- Closes the front of a 100 W servo motor, bolts it to the machine and holds the front bearing. z counts from the mounting face into the motor.
- Machine: 30 H7 bore, at least 3 mm deep; two M4 screws from behind, 7 mm heads, on a 46 mm circle at 45° and 225°. Outline within 40 x 40 mm.
- Frame: starts at z 8, bore 35.7 mm for 1.4 mm. Its outline is 40 mm square, relieved at the M4 corners.
- Two M2.5 screws arrive from the frame at (17.3, -17.3) and (-17.3, 17.3), tips at z 3.5. A 2 mm dowel at (12.5, -17.3) reaches z 5.5.
- Bearing 8 x 19 x 6 at z 0.5 to 6.5, its outer ring free to slide; in front of it a 0.2 mm shim and a wave washer 0.8 mm high when loaded.
- Coil ends: radius 10.3 to 17.05 mm, down to z 5.9 inside radius 11.4 mm and to z 5.1 outside it.
- Shaft 8 mm, 5,000 rpm; 114 N radial on the bearing.
- 30,000 a year.

The bearing, its spring and the coil ends all want the same 8 mm of length, so I nest them. The spring's floor lies at z -0.5, inside the 2.5 mm high pilot, and the coil ends drop into a ring-shaped pocket round the bearing hub. The hub keeps 1.8 mm of wall round a 19.01 mm seat, in which the outer ring can slide.

At 30,000 a year this shape is die-cast in A380, with 1.2° of draft outside and 3° in the pocket. Pilot, spigot, seat and the pocket's mouth are turned. The mouth is bored to 34.5 mm, since the coil ring leaves only 0.2 mm there.

The flange is 5 mm thick and full at all four corners. Above it, two corners are cut away for the M4 heads. The tie screws get blind M2.5 threads, 5.2 mm deep, of which 4.5 mm are used. The dowel hole is 2.05 mm, a slip fit, because the spigot does the centring. The shaft runs in an 8.6 mm hole.

The part in CadQuery (millimetres):

```python
"""Front bracket."""

import math
import cadquery as cq

SIDE, CORNER_R, EDGE_R = 40, 2, 0.5
RELIEF, RELIEF_R = 8, 5.5  # two corners give way to the heads of the M4 mounting screws
DRAFT, CORE_DRAFT = 1.2, 3
FLANGE_T = 5
FRONT_L = 8
PILOT_D, PILOT_L, MOUNT_PCD, MOUNT_D = 29.99, 2.5, 46, 4.5  # 40 mm servo flange: pilot 30 h7, two M4 on a 46 mm circle
RECESS_D, RECESS_L, SHAFT_HOLE_D = 18, 0.6, 8.6
TIE_AT = [(17.3, -17.3), (-17.3, 17.3)]
TIE_TAP_L = 5.2
FRAME_STEP_D = 35.7
SPIGOT_L = 1.3
SPIGOT_PLAY = 0.03
DOWEL_SLIP_D = 2.05
DOWEL_AT = (12.5, -17.3)
DOWEL_HOLE_L = 3
LEAD_IN = 0.3
PITCH = {2: 0.4, 2.5: 0.45}
BEARING_698 = (8, 19, 6, 11.5, 16.2)
SEAT_PLAY = 0.01
Z_FRONT_BEARING = 0.5
SHIM_T = 0.2
WAVE_GAP = 0.8
Z_SPRING = Z_FRONT_BEARING - SHIM_T - WAVE_GAP
FRONT_HUB_R, FRONT_HUB_L, FRONT_HUB_CHAMFER, FRONT_FLOOR = 11.3, 5.4, 0.9, 2.2
POCKET_R, POCKET_STEP, Z_POCKET_STEP = 17.25, 0.55, 4.6


def tan(degrees):
    return math.tan(math.radians(degrees))


def polar(radius, degrees):
    return radius * math.cos(math.radians(degrees)), radius * math.sin(math.radians(degrees))


MOUNT_AT = [polar(MOUNT_PCD / 2, a) for a in (45, 225)]


def turned(*corners):
    """A revolve about z, from corners (r, z)."""
    return cq.Workplane("XZ").polyline(corners).close().revolve(360, (0, 0, 0), (0, 1, 0))


def drafted(sketch, height, angle=DRAFT):
    """A prism that stands on z = 0, with its walls leaning in."""
    return cq.Workplane("XY").placeSketch(sketch).extrude(height, taper=angle)


def blind_thread(body, places, d, depth):
    """Tapped holes that run down from the workplane, with the tap drill 1.7 pitches deeper."""
    return (
        body.pushPoints(places).hole(d, depth)
        .pushPoints(places).hole(d - PITCH[d], depth + 1.7 * PITCH[d])
    )


flange_section = cq.Sketch().rect(SIDE, SIDE).vertices().fillet(CORNER_R)
relief_section = cq.Sketch().rect(2 * RELIEF, 2 * RELIEF).vertices().fillet(RELIEF_R)
body_section = (
    flange_section.copy()
    .reset()
    .push([(SIDE / 2, SIDE / 2), (-SIDE / 2, -SIDE / 2)])
    .face(relief_section, mode="s")
    .reset()
    .vertices(">(1,1,0) or <(1,1,0)")
    .fillet(EDGE_R)
    .reset()
)

seat, wall, top = (BEARING_698[1] + SEAT_PLAY) / 2, POCKET_R, FRONT_L + SPIGOT_L
cored, hub_edge = wall - POCKET_STEP, FRONT_HUB_L - FRONT_HUB_CHAMFER

pilot = turned(
    (0, 0),
    (PILOT_D / 2, 0),
    (PILOT_D / 2, LEAD_IN - PILOT_L),
    (PILOT_D / 2 - LEAD_IN, -PILOT_L),
    (0, -PILOT_L),
)

# the ring that centres a bracket in the frame
spigot_r = (FRAME_STEP_D - SPIGOT_PLAY) / 2
spigot = turned(
    (0, FRONT_L),
    (spigot_r, FRONT_L),
    (spigot_r, top - LEAD_IN),
    (spigot_r - LEAD_IN, top),
    (0, top),
)

# room for the coil ends round the bearing hub; its wall is bored true to the spigot where the insulator goes in
pocket = turned(
    (0, top),
    (wall, top),
    (wall, Z_POCKET_STEP),
    (cored, Z_POCKET_STEP),
    (cored - (Z_POCKET_STEP - FRONT_FLOOR) * tan(CORE_DRAFT), FRONT_FLOOR),
    (FRONT_HUB_R + (hub_edge - FRONT_FLOOR) * tan(CORE_DRAFT), FRONT_FLOOR),
    (FRONT_HUB_R, hub_edge),
    (FRONT_HUB_R - FRONT_HUB_CHAMFER, FRONT_HUB_L),
    (0, FRONT_HUB_L),
).edges("<Z").fillet(1)

# bearing seat, shaft gap and the recess in the pilot
bore = turned(
    (0, FRONT_HUB_L),
    (seat + LEAD_IN, FRONT_HUB_L),
    (seat, FRONT_HUB_L - LEAD_IN),
    (seat, Z_SPRING),
    (SHAFT_HOLE_D / 2, Z_SPRING),
    (SHAFT_HOLE_D / 2, RECESS_L - PILOT_L),
    (RECESS_D / 2, RECESS_L - PILOT_L),
    (RECESS_D / 2, -PILOT_L),
    (0, -PILOT_L),
)

bracket = (
    drafted(flange_section, FLANGE_T)
    .union(drafted(body_section, FRONT_L))
    .union(pilot)
    .union(spigot)
    .cut(pocket)
    .cut(bore)
    .copyWorkplane(cq.Workplane("XY", origin=(0, 0, FRONT_L)))
    .pushPoints(MOUNT_AT)
    .hole(MOUNT_D)
)
bracket = blind_thread(bracket, TIE_AT, 2.5, TIE_TAP_L)
bracket = bracket.pushPoints([DOWEL_AT]).hole(DOWEL_SLIP_D, DOWEL_HOLE_L)

result = bracket
```
